- Keeps a rubber grommet tight in a cable port of a robot arm, so that dust and splashes stay out.
- The port is a 64 mm bore, 16 mm deep, with a shoulder at its floor. The flat boss round it is 96 mm across.
- Four M5 threads in the boss, at 20 mm along the arm and 34 mm across it from the port's centre, 10 mm deep.
- The grommet is 17.6 mm long when free and must be squeezed flush with the boss.
- Up to eleven lines pass through it, all within a 36 mm circle. Outside the port a woven sleeve, 42 mm across, covers them up to the grommet. The lines sway as the arm moves and must not touch metal.
- 400 a year, on an arm painted white.

The grommet stands 1.6 mm proud, and pressing it flush makes it swell against bore and lines. A flat ring does that; nothing needs to be formed or machined.

It is laser-cut from 4 mm S235, with all holes cut in the same pass, and then painted. The steel is stiff enough between four screws to press evenly.

The opening is 48 mm. That covers 8 mm of the rubber's rim all round and still leaves 6 mm between the ring's edge and the lines, and 3 mm to the sleeve round them. A smaller opening would grip more rubber but let swaying lines rub on a cut edge.

Outside it measures 92 mm, 2 mm inside the boss's edge. The screws lie 39.4 mm from the centre, so their 5.5 mm holes keep almost 4 mm of steel outside them. The ring is the same either way up, which helps a fitter working on the arm's inner side.

The part in FreeCAD (millimetres):

```python
"""Gland ring."""

import FreeCAD as App
import Part
from FreeCAD import Vector

CLEAR = {3: 3.4, 4: 4.5, 5: 5.5, 6: 6.6, 8: 9, 10: 11, 12: 13.5, 16: 17.5, 20: 22}
ARM_PORTS = {"flange": 92, "screws": [(x, y) for x in (-20, 20) for y in (-34, 34)]}
GLAND_RING = {"bore": 48, "thick": 4}


def rod(d, z0, z1, at=(0, 0)):
    return Part.makeCylinder(d / 2, z1 - z0, Vector(*at, z0))


def gland_ring():
    thick = GLAND_RING["thick"]
    rim = rod(ARM_PORTS["flange"], 0, thick)
    windows = [rod(GLAND_RING["bore"], -1, thick + 1)]
    windows += [rod(CLEAR[5], -1, thick + 1, at) for at in ARM_PORTS["screws"]]
    return rim.cut(windows)


result = gland_ring()
Part.show(result)
```
